A copper terminal passes through a ring of glass in a diode's steel cap. There it is a tube, 3.5 mm outside and 2.6 mm inside, closed farther out. Copper shrinks far more than glass and would pull away from it, so we need a part between the two.

Heights are from the underside of the cap's roof. The roof is 2.2 mm thick with a 10.4 mm hole, and glass fills it from 0 to 2 mm. At least 2 mm of glass must remain all round your part. Inside the case a lead runs up into the tube, and its wider head ends at -0.75 mm; outside, the terminal is worked from 2.5 mm upward. Stay between those.

The glass is fused and the copper brazed in the same furnace pass at 970 °C. Afterwards the joints stay gas tight from -65 to 180 °C under a 90 N axial pull. 200,000 a year.

Nickel-iron grows nearly as little as the sealing glass, and both glass and braze bond to it. That makes it the buffer.

The bore is 3.6 mm, a gap of 0.05 mm a side that draws the braze in. The outside is 5.2 mm, leaving 2.6 mm of glass. The wall between them is 0.8 mm, thick on purpose: the copper shrinks inward as it cools, and the wall has to resist that pull before it reaches the glass.

At 2.4 mm long, the sleeve stands 0.2 mm beyond the glass at each end. Those short collars keep glass from running into the bore and braze from running onto the glass. The ends are plain, so the part is simply parted off drawn tube and tumbled to remove the burrs.

The model, in OpenSCAD:

```openscad
// Sleeve. z = 0 is its inner end, 0.2 mm below the underside of the cap's roof.

$fn = 96;

sleeve_d = 5.2;
sleeve_bore = 3.6;  // leaves a thick wall, which keeps the copper's shrinkage off the glass
sleeve_l = 2.4;
eps = 0.01;

difference() {
    cylinder(d = sleeve_d, h = sleeve_l);
    translate([0, 0, -eps])
        cylinder(d = sleeve_bore, h = sleeve_l + 2 * eps);
}
```
